Needed: 20,000 a year of the third wheel in a mini servo's reduction. It sits on a larger pinion and turns it. Heights are from the pinion's shoulder, on which the wheel rests.

- Driving pinion: hardened steel, 9 teeth, module 0.3, 20°, shift +0.4, teeth thinned by 0.008 mm; 6.6 mm away. The mesh needs 0.03 mm of backlash in all.
- Its own pinion: hardened steel, 13 teeth, module 0.4, 20°, shift +0.4, teeth thinned by 0.018 mm, ground on the tips to Ø5.4 from 0 to 1.6 mm. Root Ø4.52, with fillets. The wheel is pressed on from the top.
- Torque: 0.27 N m at stall, in short bursts; 240 rpm, greased.
- Room: another wheel turns 0.25 mm below. A bush face is at 1.65 mm. A shaft of Ø6.4 stands 8.8 mm away.

At stall the teeth carry 0.27 / 0.00525 = 51 N. Over a 1.6 mm face at module 0.3 that is 107 N/mm² before tooth form and notch are counted, and I estimate 420 MPa with them. Brass is too weak for that, so the wheel is 42CrMo4, hobbed and then hardened.

The centres give 35 teeth, shifted by -0.4. The tips come to Ø10.86, which clears the nearby shaft by 0.17 mm. The teeth are thinned by 0.022 mm, which makes up the 0.03 mm of backlash.

The hole has the form of the pinion's 13 teeth. Two hard parts can't give way to each other, so it grips on the ground tips alone, by 0.01 mm, and the flanks have 0.005 mm of clearance. The keys end at Ø4.9, above the pinion's root fillets. A 120° countersink, Ø5.8 at the underside, starts the wheel squarely on the pinion.

CAD program (build123d, mm):

```python
"""Wheel 3."""

import math
from collections import namedtuple
from build123d import *

Gear = namedtuple("Gear", "teeth module shift stub backlash")
PRESSURE_ANGLE = 20
SHIFT = 0.4
WHEEL_3 = Gear(35, 0.3, -SHIFT, 0, 0.022)
PINION_3 = Gear(13, 0.4, SHIFT, 0, 0.018)
FACE_3 = 1.6
SEAT_3 = 5.4
CREST_3 = 4.9
PRESS = 0.03
TIGHT = 0.01
KEY_FLANK_PLAY, WHEEL_3_MOUTH, SPOT_ANGLE = 0.005, 5.8, 120  # hard wheel 3 grips on the tips alone, and has a lead-in
ON_BASE = (Align.CENTER, Align.CENTER, Align.MIN)


def tan(degrees):
    return math.tan(math.radians(degrees))


def tip_d(gear):
    return gear.module * (gear.teeth + 2 + 2 * gear.shift - 2 * gear.stub)


def root_d(gear):
    return gear.module * (gear.teeth - 2.5 + 2 * gear.shift)


def flanks(gear, inner_d=None, outer_d=None, grow=0.0, points=3):
    """For each tooth, the points of its rising and its falling flank; one tooth stands on +x. grow: added to each face."""
    angle = math.radians(PRESSURE_ANGLE)
    pitch_r = gear.module * gear.teeth / 2
    base_r = pitch_r * math.cos(angle)
    low, high = (inner_d or root_d(gear)) / 2, (outer_d or tip_d(gear)) / 2
    thickness = gear.module * (math.pi / 2 + 2 * gear.shift * math.tan(angle)) - gear.backlash + 2 * grow

    def half_angle(r):
        roll = math.acos(min(base_r / r, 1))
        return thickness / (2 * pitch_r) + math.tan(angle) - angle - math.tan(roll) + roll

    def point(r, turn):
        return r * math.cos(turn), r * math.sin(turn)

    radii = [low + (high - low) * k / (points - 1) for k in range(points)]
    middles = [2 * math.pi * k / gear.teeth for k in range(gear.teeth)]
    return [([point(r, m - half_angle(r)) for r in radii], [point(r, m + half_angle(r)) for r in radii[::-1]]) for m in middles]


def teeth(gear, **limits):
    """The outline of a spur gear."""
    all_teeth = flanks(gear, **limits)
    with BuildSketch() as outline:
        with BuildLine():
            for (rising, falling), (following, _) in zip(all_teeth, all_teeth[1:] + all_teeth[:1]):
                ThreePointArc(*rising)
                RadiusArc(rising[-1], falling[0], -math.hypot(*rising[-1]))
                ThreePointArc(*falling)
                RadiusArc(falling[-1], following[0], -math.hypot(*falling[-1]))
        make_face()
    return outline.sketch


def keyed_bore(crest_d, seat_d, press=PRESS, flank_play=-PRESS / 2):
    """The toothed hole of a wheel, for the turned-down teeth of its pinion."""
    return dict(inner_d=crest_d, outer_d=seat_d - press, grow=flank_play)


WHEEL_3_BORE = keyed_bore(CREST_3, SEAT_3, TIGHT, KEY_FLANK_PLAY)

with BuildPart() as wheel:
    extrude(teeth(WHEEL_3), amount=FACE_3)
    extrude(teeth(PINION_3, **WHEEL_3_BORE), amount=FACE_3, mode=Mode.SUBTRACT)
    Cone(WHEEL_3_MOUTH / 2, 0, WHEEL_3_MOUTH / 2 / tan(SPOT_ANGLE / 2), align=ON_BASE, mode=Mode.SUBTRACT)

result = wheel.part
```
